- Job: the fixed foot of a palletizing robot arm, between a pedestal and the first rotary joint. Heights are from the mounting face.
- Below: flat plate, eight M10 screws on Ø228, the first at 22.5°; two Ø8 dowels on Ø228 at 0° and 180°. The screws go in from above.
- Above: joint output with pilot Ø170 and its face at 96. M8 screws on Ø148 every 30°, except at 0°, where a Ø5 dowel sits. They go in from below. The rotating housing starts at 100.
- Underside: a 3 mm closing plate, Ø211.4, with six M4 on Ø201, sealed and not proud of the mounting face.
- A 20 mm band clamp grips the outside, centred at 88.
- Load: 1,408 N m, tilting or twisting, at peak.
- Indoors, dust and drips. 200 a year.

The part joins a wide screw circle to a smaller joint, so it becomes a bell: a 22 mm foot of about Ø246 under a neck of about Ø208. I sand cast it in A356-T6 and machine the faces. The bell's taper gives the draft, and 200 a year doesn't call for a metal mould.

At 1,408 N m the most loaded M10 sees 4 × 1,408 / (8 × 0.228) = 3.1 kN, little for that size. Niches of Ø18.5 let heads and driver down beside the neck. Four ribs stand between the screws, and they end at 75, below the band clamp.

An inward flange, 14 mm thick, takes the M8 screws from below through the open bell. The underside has a recess Ø212 and 6 deep, so the closing plate sits 3 mm inside the mounting face. An O-ring groove lies inside its screws, which keeps their threads out of the sealed room.

CAD program (CadQuery, mm):

```python
"""Base flange."""

import math
import cadquery as cq

BASE_H = 100  # mounting face to the turning gap of axis 1
GAP = 1  # between two links
BASE_R, BASE_T, BASE_NECK = 123, 22, 104
BASE_BOLT, BASE_PCD, BASE_BOLTS, BASE_DOWEL = 10, 228, 8, 8

# the torque sensor's seat
PILOT = 3
SEAL_D = 170
WINDOW_R = 64
LINK_SCREWS, LINK_T = (8, 148, 12), 14
DOWEL, DOWEL_ANGLES = 5, (0,)
SENSOR_Z = BASE_H - GAP - PILOT

METRIC = {4: (0.7, 4.5), 8: (1.25, 9), 10: (1.5, 11)}  # pitch, clearance hole
WASHERS = {8: (8.4, 16, 1.6)}  # ISO 7089, 300 HV: bore, diameter, thickness


def polar(r, angle):
    return r * math.cos(math.radians(angle)), r * math.sin(math.radians(angle))


def circle_of(ring, start=0):
    """The points of a screw ring."""
    return [polar(ring[1] / 2, start + 360 * k / ring[2]) for k in range(ring[2])]


def turn(*corners):
    """Revolves the half section (radius, z) about the z axis."""
    return cq.Workplane("XZ").polyline(corners).close().revolve(360, (0, 0, 0), (0, 1, 0))


def drill(points, d, z, depth):
    """Holes from height z, down for a positive depth and up for a negative one."""
    return cq.Workplane("XY", origin=(0, 0, z)).pushPoints(points).circle(d / 2).extrude(-depth)


LINK_POINTS = [polar(LINK_SCREWS[1] / 2, angle) for angle in range(0, 360, 360 // LINK_SCREWS[2]) if angle not in DOWEL_ANGLES]
DOWEL_POINTS = [polar(LINK_SCREWS[1] / 2, angle) for angle in DOWEL_ANGLES]

BASE_POINTS = circle_of((BASE_BOLT, BASE_PCD, BASE_BOLTS), 22.5)
BASE_DOWELS = circle_of((BASE_DOWEL, BASE_PCD, 2))
NICHE_D = 18.5
RECESS_R = 106
RECESS_DEPTH = 6
FLOOR_GRIP = 7
FLOOR_SCREWS = circle_of((4, 201, 6), 30)
FLOOR_O_RING = 191.5  # the middle of the groove for its O-ring, inside the screws
GROOVE_W = 2
GROOVE_DEPTH = 1.2

# The base flange's bell with its four ribs
top, draft = BASE_H - GAP, math.tan(math.radians(1.5))
back = SENSOR_Z - LINK_T
under = back - 2
base = turn(
    (BASE_R + BASE_T * draft, 0), (BASE_R, BASE_T), (111, BASE_T),
    (BASE_NECK + (top - 60) * draft - 1, 60), (BASE_NECK - 1, top),
    (WINDOW_R, top), (WINDOW_R, under), (88, under), (92, 0),
)

rib_r, rib_z = BASE_R - 2, BASE_T - 1
rib = (
    cq.Workplane("XY", origin=(0, 0, rib_z))
    .moveTo((100 + rib_r) / 2, 0).rect(rib_r - 100, 10)
    .workplane(offset=75 - rib_z)
    .moveTo((100 + BASE_NECK) / 2, 0).rect(BASE_NECK - 100, 6)
    .loft(combine=False)
)
for k in range(4):
    base = base.union(rib.rotate((0, 0, 0), (0, 0, 1), 45 + 90 * k))

# The pilot and the inward flange that take a torque sensor; the screws' washers bear on its back
heads = LINK_SCREWS[1] / 2 + WASHERS[LINK_SCREWS[0]][1] / 2 + 0.5
base = base.cut(turn(
    (0, top + 0.1), (SEAL_D / 2 + 0.6, top + 0.1), (SEAL_D / 2, top - 0.5), (SEAL_D / 2, SENSOR_Z),
    (WINDOW_R, SENSOR_Z), (WINDOW_R, back), (heads, back), (heads, under), (0, under),
))
base = base.cut(drill(LINK_POINTS, METRIC[LINK_SCREWS[0]][1], SENSOR_Z, LINK_T))
base = base.cut(drill(DOWEL_POINTS, DOWEL + 0.05, SENSOR_Z, LINK_T))

# Mounting bolts and dowels
base = base.cut(drill(BASE_POINTS, NICHE_D, BASE_H, BASE_H - BASE_T + 1))
base = base.cut(drill(BASE_POINTS, METRIC[BASE_BOLT][1], BASE_T, BASE_T))
base = base.cut(drill(BASE_DOWELS, BASE_DOWEL + 0.05, 0, -12))

# The floor's recess, with its O-ring groove
base = base.cut(drill([(0, 0)], 2 * RECESS_R, 0, -RECESS_DEPTH))
a = (FLOOR_O_RING - GROOVE_W) / 2
base = base.cut(turn(
    (a, RECESS_DEPTH), (a + GROOVE_W, RECESS_DEPTH),
    (a + GROOVE_W, RECESS_DEPTH + GROOVE_DEPTH), (a, RECESS_DEPTH + GROOVE_DEPTH),
))

# Blind threads: the tap runs 2 pitches further than the screw, and its drill 2 more
pitch = METRIC[4][0]
base = base.cut(drill(FLOOR_SCREWS, 4, RECESS_DEPTH, -(FLOOR_GRIP + 2 * pitch)))
base = base.cut(drill(FLOOR_SCREWS, 4 - pitch, RECESS_DEPTH, -(FLOOR_GRIP + 4 * pitch)))

result = base
```
